A flipper, which is a small hinged lever, locks a drop-out fuse shut for as long as the fuse link's taut leader holds it up. When the link melts, your spring throws the flipper down through 90°, and it must still push at the end of that stroke. Until then, for years in rain and frost, it keeps the leader taut with 18 to 28 N at a lever of 19 mm.

The room, from the pivot's axis with the flipper up:
- pivot tube, 7.94 mm across;
- flipper cheeks, 21 mm apart inside;
- fixed roof 9 mm above, plain from 2 to 9 mm forward;
- flipper's web 9.3 mm below, reaching 27 mm forward, free of openings beyond 7.6 mm off centre;
- a fixed tooth 10 mm in front, reaching down to 1 mm below.

Plan for 100,000 springs a year, one in each fuse.

A torsion spring round the pivot tube turns the flipper directly and fits between its cheeks. It is coiled from 1.7 mm stainless spring wire, which needs no coating outdoors.

With the flipper up it is wound 120°. That gives 193,000 × 1.7⁴ × 2.09 / (64 × 12.4 × 9.7) = 440 N·mm, or 440 / 19 = 23 N on the leader. After the 90° throw, 30° of wind and about 110 N·mm remain. With only 7 turns, the same starting torque would take about 90° of wind and leave nothing at the end. So 9.4 turns fill 20.6 of the 21 mm between the cheeks, with 0.3 mm between coils.

The bending stress is 32 × 440 / (π × 1.7³) = 910 MPa, and about 1,020 MPa at the inside of the coil, so the wire must be hard drawn. The coil is 14.1 mm outside and clears the pivot tube by 1.4 mm a side.

The 8 mm leg bears on the roof and ends short of the tooth. The 26 mm leg presses near the web's front end with 440 / 25 = 18 N.

CAD program (CadQuery, mm):

```python
"""Flipper spring, drawn as it sits with the flipper up: z is the pivot's axis, +x is up and -y is forward.

It is drawn already wound by 120 degrees. Coil it that much short: 9.1 turns, 12.85 mm in mean diameter.
"""

from math import asin, atan2, cos, degrees, hypot, radians, sin
import cadquery as cq

SLOT_Z = 9
FLIPPER_T = 1.21
SADDLE_R = 10.5
FLIPPER_WEB = FLIPPER_T - SADDLE_R
FLIPPER_COIL = (1.7, 6.2, 9, (8, 26), (SLOT_Z, -FLIPPER_WEB - 0.1), 180)
COIL_GAP = 0.3


def coil_angles(wire, r, turns, legs, reach, between):
    """How far the first leg splays, and the angle wound."""
    splay = [degrees(asin(h / hypot(r + wire / 2, leg)) - atan2(r + wire / 2, leg)) for leg, h in zip(legs, reach)]
    return splay[0], 360 * turns + between - sum(splay)


def torsion_spring(wire, r, turns, legs, reach, between):
    """Wound about z; the first tip bears toward +x."""
    start, wound = coil_angles(wire, r, turns, legs, reach, between)
    pitch = wire + COIL_GAP
    height = pitch * wound / 360
    c, s = cos(radians(wound)), sin(radians(wound))
    first, last = cq.Vector(r, 0, -height / 2), cq.Vector(r * c, r * s, height / 2)
    tips = first + cq.Vector(0, -legs[0], 0), last + cq.Vector(-s, c, 0) * legs[1]
    helix = cq.Wire.makeHelix(pitch, height, r, center=cq.Vector(0, 0, -height / 2))
    path = cq.Wire.assembleEdges(
        [cq.Edge.makeLine(tips[0], first), *helix.Edges(), cq.Edge.makeLine(last, tips[1])]
    )
    return (
        cq.Workplane("ZX", origin=tips[0].toTuple())
        .circle(wire / 2)
        .sweep(cq.Workplane(obj=path), transition="transformed")
        .rotate((0, 0, 0), (0, 0, 1), start)
    )


result = torsion_spring(*FLIPPER_COIL)
```
